Link wanted: it carries a wedge's push 6.4 mm down, past a spindle frame, to a plate that strips caps. x runs from its centreline, y outward from the row's plane, z up from the shell's underside.

- Wedge: 35° ramp falling toward +x through x 15, z 66, at y 6.8 to 9.
- Plate: top at z −5.7; M2 screws at x 0 and ±16.5, y 7.1.
- Frame: reaches y 4.7 at z 0.3–3.5, y 6.3 at z 3.5–11, and y 9.8 at z 19.5–41 (wider beyond x ±16).
- Shell: two upright pins, 1.7 × 8.5 mm, at x ±10 from z 51, which guide and stop it; mouth 40.8 mm wide, out to y 9.7.
- Return spring: 4.5 mm outside, 15.2 mm long at rest, on a 2 mm wide ledge at x 0, y 7.9, z 54.3.

Load 16 N, or 107 N if the plate jams. 1,500 a year.

The link slides on the shell and under the wedge, so acetal suits it, and its stepped shape is easiest to mould. Only the three M2 holes are drilled and tapped afterwards.

The head is a 2.4 mm plate at y 6.7, its top edge cut to the wedge's 35°. Two slots, 1.9 mm wide and 15 mm long, run on the pins and end the stroke both ways. A window between them holds the return spring on a 6 mm peg; a notch lets the shell's ledge in.

Below the head, a 14 mm wide stem steps out to y 10.2 and passes the frame with 0.4 mm of air. It then comes back in and widens to a 40.5 mm foot, split into three legs. They thicken to 4 mm, which leaves 1 mm beside each thread.

The stem's 3.5 mm offset governs strength. At 107 N, bending gives 375 N mm / 13.4 mm³ = 28 MPa, plus 3 MPa direct, about half of acetal's yield.

The part in FreeCAD (millimetres):

```python
"""Front extension, in the tool's frame: x from the first spindle, which puts the link's centreline at x 31.5, and z up from the shell's underside.

It is drawn as its mirror image, the rear extension, on +y, and then mirrored, so its outward side faces -y.
"""

import math
import FreeCAD as App
import Part
from FreeCAD import Vector

PITCH, CHANNELS = 9, 8
ROW = PITCH * (CHANNELS - 1)
MIDDLE = ROW / 2
SEAT_Z = 19.5
WAIST_Y = 9.8
BACKER_Z = SEAT_Z
STROKE, RAMP = 9.2, 35
EJECT = STROKE * math.tan(math.radians(RAMP))
EJECT_Z = -8
EJECT_T = 2.28
EJECT_SCREW_PITCH = 16.5
EJECT_SCREW_Y = 7.1
EJECT_SCREWS = [(MIDDLE + k * EJECT_SCREW_PITCH, side * EJECT_SCREW_Y) for side in (-1, 1) for k in (-1, 0, 1)]
LEG_Z = EJECT_Z + EJECT_T
EXT_Y, EXT_T, EXT_OUT_Y, FOOT_Y, FOOT_TOP = 6.7, 2.4, WAIST_Y + 0.4, 5.1, 2.2
EXT_W, EXT_Z, EXT_TOP, STEM_W, FORK_W, FORK_TOP = 26.4, 47.8, 83, 14, 40.5, 17
FORK_GAP_X, FORK_GAP_W, FORK_GAP_TOP, JOG_Z = 11.5, 2.2, 11.5, BACKER_Z - 0.9
GUIDE_X, GUIDE_W, GUIDE_Z, GUIDE_L = 10, 1.7, 51, 8.5
TAP_DEPTH = 6.4
TAP_DRILL = 1.6
TAP_DRILL_DEPTH = 7.1
WINDOW_W, WINDOW_Z, WINDOW_TOP, PEG_W, PEG_L, LEDGE_W, LEDGE_H = 5.1, 54, 69.5, 2.4, 6, 2, 3
RETURN_Z = WINDOW_Z + 0.3
WEDGE_HEEL_X = 46.5
WEDGE_HEEL_Z = 66
SLOT_PLAY = 0.2
DRAFT = 0.6
OPENING_PLAY = 0.3


def tan(angle):
    return math.tan(math.radians(angle))


def line(a, b):
    return Part.LineSegment(a, b).toShape()


def arc(a, b, c):
    return Part.Arc(a, b, c).toShape()


def rounded(corners, y, grow):
    """A wire at y with the corners (x, z) or (x, z, radius), counter-clockwise in x and z, and its sides moved outwards by grow."""
    points = [Vector(c[0], y, c[1]) for c in corners]
    pieces = []
    for i, corner in enumerate(corners):
        u = (points[i] - points[i - 1]).normalize()
        v = (points[(i + 1) % len(points)] - points[i]).normalize()
        out_u, out_v = Vector(u.z, 0, -u.x), Vector(v.z, 0, -v.x)
        p = points[i] + (out_u + out_v) * (grow / (1 + out_u.dot(out_v)))
        if len(corner) == 2:
            pieces.append([p])
            continue
        radius = corner[2] + (grow if out_u.dot(v) < 0 else -grow)
        half = u.getAngle(v) / 2
        reach = radius * math.tan(half)
        inward = (v - u).normalize()
        pieces.append([p - u * reach, p + inward * (radius / math.cos(half) - radius), p + v * reach])
    edges = []
    for i, piece in enumerate(pieces):
        if len(piece) == 3:
            edges.append(arc(*piece))
        edges.append(line(piece[-1], pieces[(i + 1) % len(pieces)][0]))
    return Part.Wire(edges)


def ramp_x(z):
    return WEDGE_HEEL_X - (z - WEDGE_HEEL_Z) / tan(RAMP)


def ramp_z(x):
    return WEDGE_HEEL_Z + (WEDGE_HEEL_X - x) * tan(RAMP)


def extension_side():
    """Half outlines (y, z) of the extension's inner and outer face, from the foot up."""
    inner = [(FOOT_Y, LEG_Z), (FOOT_Y, FOOT_TOP - 1), (EXT_Y, FOOT_TOP), (EXT_Y, JOG_Z - 3.5), (EXT_OUT_Y, JOG_Z), (EXT_OUT_Y, EXT_Z),
             (EXT_Y, EXT_Z + 0.3), (EXT_Y, EXT_TOP + 1)]
    outer = [(EXT_Y + EXT_T, LEG_Z), (EXT_Y + EXT_T, JOG_Z - 5), (EXT_OUT_Y + EXT_T, JOG_Z - 1.5), (EXT_OUT_Y + EXT_T, EXT_Z + 1.6),
             (EXT_Y + EXT_T, EXT_Z + 3.4), (EXT_Y + EXT_T, EXT_TOP + 1)]
    return inner, outer


def fork_gap(x, y, r):
    """Section at y of the gap between two legs, open at the foot."""
    foot, top = LEG_Z - 1, FORK_GAP_TOP - FORK_GAP_W / 2
    a, b = Vector(x - r, y, foot), Vector(x - r, y, top)
    c, d = Vector(x + r, y, top), Vector(x + r, y, foot)
    return Part.Wire([line(a, b), arc(b, Vector(x, y, top + r), c), line(c, d), line(d, a)])


def guide_slot(x):
    r = (GUIDE_W + SLOT_PLAY) / 2
    middle = GUIDE_Z + (GUIDE_L + EJECT) / 2
    half = (GUIDE_L + EJECT + 0.04) / 2 - r
    low, high = middle - half, middle + half
    a, b = Vector(x - r, EXT_Y, low), Vector(x - r, EXT_Y, high)
    c, d = Vector(x + r, EXT_Y, high), Vector(x + r, EXT_Y, low)
    wire = Part.Wire([line(a, b), arc(b, Vector(x, EXT_Y, high + r), c), line(c, d), arc(d, Vector(x, EXT_Y, low - r), a)])
    return Part.Face(wire).extrude(Vector(0, EXT_OUT_Y, 0))


def window_box(width, height):
    """A box through the extension, hanging from the window's top."""
    return Part.makeBox(width, EXT_OUT_Y, height, Vector(MIDDLE - width / 2, EXT_Y, WINDOW_TOP - height))


def extension_blank():
    """The rear extension as it is moulded, without its tapped holes."""
    x0, x1 = MIDDLE - EXT_W / 2, MIDDLE + EXT_W / 2
    right = [(MIDDLE + FORK_W / 2, LEG_Z - 2), (MIDDLE + FORK_W / 2, FORK_TOP, 6), (MIDDLE + STEM_W / 2, FORK_TOP, 2), (MIDDLE + STEM_W / 2, EXT_Z, 2), (x1, EXT_Z, 3)]
    outline = right + [(x1, ramp_z(x1), 0.5), (ramp_x(EXT_TOP), EXT_TOP, 2), (x0, EXT_TOP, 1)] + [(ROW - x, *rest) for x, *rest in right[::-1]]
    sections = [rounded(outline, y, (y - EXT_Y - EXT_T) * tan(DRAFT)) for y in (EXT_OUT_Y + EXT_T, FOOT_Y - 1)]
    extension = Part.makeLoft(sections, True, True)

    inner, outer = extension_side()
    side = [Vector(0, y, z) for y, z in inner + outer[::-1]]
    extension = extension.common(Part.Face(Part.makePolygon(side + side[:1])).extrude(Vector(ROW, 0, 0)))

    for s in (-1, 1):  # between the legs
        x, y, r = MIDDLE + s * FORK_GAP_X, FOOT_Y - 0.5, FORK_GAP_W / 2
        gap = Part.makeLoft([fork_gap(x, y, r), fork_gap(x, y + 6, r - 6 * tan(DRAFT))], True, True)
        extension = extension.cut(gap)

    for s in (-1, 1):  # guide slots, whose ends are the stops
        extension = extension.cut(guide_slot(MIDDLE + s * GUIDE_X))

    # window of the return spring, with its peg and the notch for the shell's ledge
    window = window_box(WINDOW_W, WINDOW_TOP - WINDOW_Z)
    window = window.fuse(window_box(LEDGE_W + 2 * OPENING_PLAY, WINDOW_TOP - RETURN_Z + LEDGE_H + OPENING_PLAY)).removeSplitter()
    window = window.cut(window_box(PEG_W, PEG_L))
    return extension.cut(window)


def make_rear_extension():
    extension = extension_blank()
    for x, y in EJECT_SCREWS:
        if y > 0:
            extension = extension.cut(Part.makeCylinder(2 / 2, TAP_DEPTH, Vector(x, y, LEG_Z)))  # M2
            extension = extension.cut(Part.makeCylinder(TAP_DRILL / 2, TAP_DRILL_DEPTH, Vector(x, y, LEG_Z)))
    return extension


result = make_rear_extension().mirror(Vector(0, 0, 0), Vector(0, 1, 0))
Part.show(result)
```
